A cable arm behind a server folds at an elbow, and that elbow is your part. One per arm, 100,000 a year.

Take the midpoint between the two upright hinge pins as datum, at mid-height. The pins are 4 mm, at y = ±32.5, and must sit fast in your part while the links turn on them; each has a hollow tail that is rolled out over your upper flange. Each link is a channel 32 mm high whose back lies 6 mm outside its pin, at y = ±38.5, and from there bends 34° inwards round the pin, towards the other link. Each swings 80° or more outwards from the folded position, where both point along +x.

The cables pass round the outside, on the -x side, and should not be bent sharply. A cable holder hooks onto the middle of the back through three windows 12.6 mm wide: 5 mm high at z = ±9.5, 6 mm high at z = 0. Keep the back within 20 mm of the pin line, because the rack's rail is close behind the holder. Cable load at the elbow can reach 20 N.

The part has to bridge two hinges and give the cables a smooth back, so it is a rounded U with a flange above and below. The flanges run unbroken round both corners. That cannot be folded from flat, so it is drawn as a shallow box from 1.2 mm galvanised steel DX54D, then trimmed and pierced.

The inside radius between the flanges and the back and sides is 2.4 mm, struck to size after the first draw. At 1 mm, less than the sheet's thickness, the steel would tear there in a box 22 mm deep; for the same reason the sheet is of a deep-drawing grade. The bend clears the links' 2.2 mm outside corners by 0.2 mm, and the windows stay in the flat. Fully round hinge lugs would not: they would reach 5 mm outwards from the pins' middles, and the bend starts at 3.8 mm, so their rims would curl in by 0.3 mm and rub on the links as these swing out. The lugs are therefore trimmed on that side to 3.7 mm from the pin's middle, which leaves 1.65 mm of steel beside the hole.

It is 34.8 mm high outside and 32.4 inside, 0.2 mm clear of the links at each side. The back stands 17 mm from the pin line, within the 20 allowed. The corners have an outside radius of 13.7 mm; that suits cables laid with slack, but a taut cable would follow it.

The flanges are 6 mm deep and widen in the middle by a 44 mm long ledge. Round lugs, 10 mm across before that trim, carry the pins in 4.1 mm holes. The holder's windows are pierced in the flat middle of the back.

The part in FreeCAD (millimetres):

```python
"""Elbow."""

from math import asin, atan2, cos, degrees, hypot, radians, sin
import FreeCAD as App
import Part
from FreeCAD import Vector

SHEET, BEND = 1.2, 2.4  # galvanised deep-drawing sheet DX54D; inside radius, struck to size after the first draw
CORNER = SHEET + BEND
PLAY, PUNCH_R = 0.2, 0.6
PIN_D = 4
PIN_HOLE = PIN_D + 0.1
LINK_H = 32
PIN_BACK = 6  # from a link's back to its hinge pin
LUG_REACH = 18
SEAT_W, SEAT_WINDOWS = 12.6, [(9.5, 5), (0, 6), (-9.5, 5)]  # middle and height of each window for the cable holder
FORK_H = LINK_H + 2 * (SHEET + PLAY)
FORK_BACK, FORK_LUG = PIN_BACK + SHEET + PLAY, 10
ELBOW_PIN_Y, ELBOW_X, ELBOW_SHORT, ELBOW_FLANGE = 32.5, -17, 2.8, 6
ELBOW_LEDGE = (7.1, 44)


def polar(r, angle, about=(0, 0)):
    return about[0] + r * cos(radians(angle)), about[1] + r * sin(radians(angle))


def trace(start, *steps):
    """A flat wire of lines, each to a point, and arcs, each through a point to another."""
    edges = []
    for step in steps:
        points = [Vector(*p, 0) for p in (start, *step)]
        curve = Part.LineSegment(*points) if len(points) == 2 else Part.Arc(*points)
        edges.append(curve.toShape())
        start = step[-1]
    return Part.Wire(edges)


def upright_edges(shape, x):
    return [e for e in shape.Edges if e.BoundBox.ZLength > SHEET / 2 and abs(e.CenterOfMass.x - x) < 1e-4]


def lug(eye, d, foot, foot_d=1.6):
    """A hinge lug that is round at its eye and tapers to a foot on the flange."""
    run = (foot[0] - eye[0], foot[1] - eye[1])
    toward, side = degrees(atan2(run[1], run[0])), 90 - degrees(asin((d - foot_d) / 2 / hypot(*run)))
    taper = [
        polar(d / 2, toward + side, eye),
        polar(d / 2, toward - side, eye),
        polar(foot_d / 2, toward - side, foot),
        polar(foot_d / 2, toward + side, foot),
    ]
    outline = Part.makePolygon([Vector(*p, -FORK_H / 2) for p in taper + taper[:1]])
    return Part.makeCylinder(d / 2, SHEET, Vector(*eye, -FORK_H / 2)).fuse(
        Part.Face(outline).extrude(Vector(0, 0, SHEET))
    )


# The web's outer face, seen from above
y, r = ELBOW_PIN_Y + FORK_BACK, -ELBOW_X - ELBOW_SHORT - 0.5
path = trace(
    (-ELBOW_SHORT, y),
    [(ELBOW_X + r, y)],
    [polar(r, 135, (ELBOW_X + r, y - r)), (ELBOW_X, y - r)],
    [(ELBOW_X, r - y)],
    [polar(r, 225, (ELBOW_X + r, r - y)), (ELBOW_X + r, -y)],
    [(-ELBOW_SHORT, -y)],
)

# The channel, with its flanges on the inside of the path
h = FORK_H / 2
top, bottom = (CORNER, h - CORNER), (CORNER, CORNER - h)  # centres of the bends
profile = trace(
    (ELBOW_FLANGE, h),
    [(CORNER, h)],
    [polar(CORNER, 135, top), (0, h - CORNER)],
    [(0, CORNER - h)],
    [polar(CORNER, 225, bottom), (CORNER, -h)],
    [(ELBOW_FLANGE, -h)],
    [(ELBOW_FLANGE, SHEET - h)],
    [(CORNER, SHEET - h)],
    [polar(BEND, 225, bottom), (SHEET, CORNER - h)],
    [(SHEET, h - CORNER)],
    [polar(BEND, 135, top), (CORNER, h - SHEET)],
    [(ELBOW_FLANGE, h - SHEET)],
    [(ELBOW_FLANGE, h)],
)
profile.Placement = App.Placement(
    Vector(-ELBOW_SHORT, y, 0),
    App.Rotation(Vector(0, -1, 0), Vector(0, 0, 1), Vector(-1, 0, 0)),
)
elbow = path.makePipeShell([profile], True, False, 1)

# Hinge lugs and ledge, in the plane of each flange
pins = [(0, ELBOW_PIN_Y), (0, -ELBOW_PIN_Y)]
reach = degrees((LUG_REACH - 0.5) / r)  # around the bend, past the short straight end
foot = polar(r - (ELBOW_FLANGE - 2), 90 + reach, (ELBOW_X + r, y - r))
# the lugs are trimmed 0.1 mm short of the bend, or their rims would curl in
flat_x, flat_y = ELBOW_X + CORNER + 0.1, y - CORNER - 0.1
flat = Part.makeBox(30, 2 * flat_y, SHEET, Vector(flat_x, -flat_y, -FORK_H / 2))
flat = flat.makeFillet(r - CORNER - 0.1, upright_edges(flat, flat_x))
hinge = lug(pins[0], FORK_LUG, foot, 4).common(flat)
ledge_x = ELBOW_X + CORNER + 0.5
ledge = Part.makeBox(*ELBOW_LEDGE, SHEET, Vector(ledge_x, -ELBOW_LEDGE[1] / 2, -FORK_H / 2))
ledge = ledge.makeFillet(3, upright_edges(ledge, ledge_x + ELBOW_LEDGE[0]))
for part in (hinge, hinge.mirror(Vector(), Vector(0, 1, 0)), ledge):
    elbow = elbow.fuse(part).fuse(part.mirror(Vector(), Vector(0, 0, 1)))
elbow = elbow.removeSplitter()

# The cable holder's windows in the web
for z, height in SEAT_WINDOWS:
    window = Part.makeBox(SHEET, SEAT_W, height, Vector(ELBOW_X, -SEAT_W / 2, z - height / 2))
    corners = [e for e in window.Edges if e.BoundBox.XLength > SHEET / 2]
    elbow = elbow.cut(window.makeFillet(PUNCH_R, corners))

# Pin holes
for pin in pins:
    elbow = elbow.cut(Part.makeCylinder(PIN_HOLE / 2, FORK_H, Vector(*pin, -FORK_H / 2)))

result = elbow.removeSplitter()
Part.show(result)
```
